This plate carries the player's controls in a sloping console. Work from the middle of the console top's back edge: x to the right, y toward the player, in the plane of the slope.

- Joystick: 24 mm hole at (-48, 81), M3 fixings at ±20, ±42 from it, hung from below
- Button: 24 mm hole at (32, 114)
- Display: window 68 x 38 at (32, 50), M3 fixings at ±35, ±24.5, hung from below

The plate lies on a rim that is open over 164 x 116 mm, from y = 19 to 135. A 3 mm cover sheet lies on top. Four M4 screws at (±80, 12) and (±74, 142) go through both into the rim. The console's walls leave 173.6 mm of width, from y = 1.2 to 153.1, with inside front corners of 26.8 radius. A player may lean on it with 250 N. Indoors; two in each machine, 600 a year.

The cover sheet can't be trusted with a leaning player, so this plate takes the load. I choose 2 mm DC01, laser-cut flat and zinc plated; it is hidden, so it needs no paint.

The weakest line runs through the display window, where 104 mm of width is left. With 250 N at the window's front edge, 50 mm from the rim's back edge, the moment is 250 x 66 x 50 / 116 = 7,100 N mm. Over 104 x 2² / 6 = 69 mm³ that makes about 103 MPa, below the 140 MPa at which the softest DC01 yields.

The outline is 172.4 mm wide, 0.6 mm clear of the walls at each side. Joystick and button get 24.3 mm holes. Eight 3 mm holes take press-in studs, so joystick and display are fixed from below and no screw heads lift the cover sheet. The four M4 screws pass through 4.5 mm holes.

The model, in OpenSCAD:

```openscad
// Console deck, from the middle of the console top's back edge. Here y runs away from the player, so the brief's y values are negative; z runs up from the underside.

$fn = 96;

T = 1.2; // thickness of the console's walls
PLATE = 2; // thickness of this plate
M4_CLEAR = 4.5;
CONSOLE = [176, 152, 98];
CONSOLE_R = 28;
SLOPE = 10;
DECK_LONG = CONSOLE[1] / cos(SLOPE);
DECK_SCREWS = [[-80, -12], [80, -12], [-74, -142], [74, -142]];
STICK_AT = [-48, -81];
BUTTON_AT = [32, -114];
LCD_AT = [32, -50];
LCD_WINDOW = [68, 38];
STICK_HOLES = [for (x = [-20, 20], y = [-42, 42]) [x, y]];
LCD_HOLES = [for (x = [-35, 35], y = [-24.5, 24.5]) [x, y]];
CONTROL_HOLE = 24;

module window(at, size, r) {
    translate(at)
        offset(r = r)
            square([size[0] - 2 * r, size[1] - 2 * r], center = true);
}

module rounds(points, d) {
    for (p = points)
        translate(p)
            circle(d = d);
}

function around(at, offsets) = [for (o = offsets) at + o];

module console_outline(inset, long, back) {
    x = CONSOLE[0] / 2 - inset;
    r = CONSOLE_R - inset;
    front = inset - long;
    hull() {
        translate([-x, front + r])
            square([2 * x, -back - front - r]);
        for (side = [-1, 1])
            translate([side * (x - r), front + r])
                circle(r);
    }
}

linear_extrude(height = PLATE)
    difference() {
        console_outline(T + 0.6, DECK_LONG, 2.2);
        rounds([STICK_AT, BUTTON_AT], CONTROL_HOLE + 0.3);
        window(LCD_AT, LCD_WINDOW, 1);
        rounds(DECK_SCREWS, M4_CLEAR);
        rounds(concat(around(STICK_AT, STICK_HOLES), around(LCD_AT, LCD_HOLES)), 3);
    }
```
